Design the beam that carries one front wing bolt and half the parachute's pull into a drone's pod. It spans two 4 mm upright frames, 268 mm apart inside, over a fuel tank. The tank's top is 35 mm below the plate that lies on the beam. Measured back from the front frame's rear face, an M5 wing bolt comes down at 68 mm and an M4 plate screw at 126 mm. When the canopy opens they pull up with 170 and 380 N. A 4 mm hose crosses at 26 mm, 16 mm below the plate. Between 166 and 245 mm a servo and a socket hang up to 8 mm below the plate. Petrol may drip on it. Each aircraft has two, so 100 are made a year.

Both screws run down through the beam, so it needs width around them. I rout it from 15 mm birch plywood, 28 mm deep, which leaves 7 mm over the tank, and varnish it. Tabs 18 mm high pass through both frames. Reliefs of 7 mm at their shoulders let the beam seat squarely despite the round cutter. Centred over the tabs, they would take 0.3 to 1.2 mm off the whole top of each, and the tabs wouldn't bear on their slots when the canopy pulls them up, with 328 N at the front. I therefore run them into the shoulders, with mouths 6.7 mm high that let a 6 mm cutter in along the tab. They take only the first 0.2 mm of its top, and the other 3.8 x 15 mm carry 5.8 MPa. The tabs are bonded in with epoxy.

The vertical holes are 6.5 and 5.5 mm, for T-nuts pressed in from below, so the pull draws their flanges into the wood. An 8 mm hole passes the hose.

A notch 9 mm deep, from 156 to 249 mm, clears servo and socket. It leaves 19 mm of depth. The rear frame's reaction is 222 N, so the moment at the notch's front end is 222 x 112 = 25 N m and the stress 25,000 / 902 = 28 MPa. At the M4 hole it is 31,500 / 1,240 = 25 MPa. The notch therefore costs little strength.

The part in CadQuery (millimetres):

```python
"""Wing bearer. Takes the lift and the canopy's pull into the tank frames; the notch clears servo and socket.
Drawn lying on its side: x points forward (Y in the names below) and y up (Z in the names).
The front frame's rear face lies at x = 46, and the plate's underside at y = 696."""

import cadquery as cq

PLY = 4
BEARER = 15
CORNER = 4  # routed openings
RELIEF, INSET = (3.5, 7), (0.14, 0.47)  # diameters of small and large corner reliefs, and how far their centres lie inside the shoulder and above the tab, in diameters
HOSE_WAY = (20, 680)
TANK_FRONT_Y = 50
TANK_REAR_Y = -222
DECK_Z = 696
BEARER_Z, BEARER_TAB, BEARER_NOTCH = 668, 18, (-203, -110, 9)  # notch: its ends and depth
PLATE_SCREWS_Y = -80
NUT_HOLE = {4: 5.5, 5: 6.5}
WING_BOLTS = [(-22, 736), (-250, 723)]

aft, fore, depth = BEARER_NOTCH
notch = (
    cq.Workplane("XY")
    .center((aft + fore) / 2, DECK_Z)
    .rect(fore - aft, 2 * depth)
    .extrude(BEARER)
    .edges("|Z")
    .fillet(CORNER)
)
# The reliefs run into the shoulders, so that the tabs' tops bear on their slots
reliefs = [(y - way * INSET[0] * RELIEF[1], BEARER_Z + BEARER_TAB + INSET[1] * RELIEF[1]) for y, way in ((TANK_FRONT_Y - PLY, 1), (TANK_REAR_Y, -1))]

tabs = (
    cq.Workplane("XY", origin=(TANK_REAR_Y - PLY, BEARER_Z, 0))
    .box(TANK_FRONT_Y + PLY - TANK_REAR_Y, BEARER_TAB, BEARER, centered=False)
)
bearer = (
    cq.Workplane("XY")
    .box(TANK_FRONT_Y - PLY - TANK_REAR_Y, DECK_Z - BEARER_Z, BEARER, centered=False)
    .translate((TANK_REAR_Y, BEARER_Z, 0))
    .union(tabs)
    .cut(notch)
    .cut(cq.Workplane("XY").pushPoints(reliefs).circle(RELIEF[1] / 2).extrude(BEARER))
    .cut(cq.Workplane("XY").pushPoints([HOSE_WAY]).circle(8 / 2).extrude(BEARER))
)
for y, thread in ((WING_BOLTS[0][0], 5), (PLATE_SCREWS_Y, 4)):
    bearer = bearer.cut(
        cq.Workplane("XZ", origin=(y, BEARER_Z, BEARER / 2))
        .circle(NUT_HOLE[thread] / 2)
        .extrude(-(DECK_Z - BEARER_Z))
    )

result = bearer
```
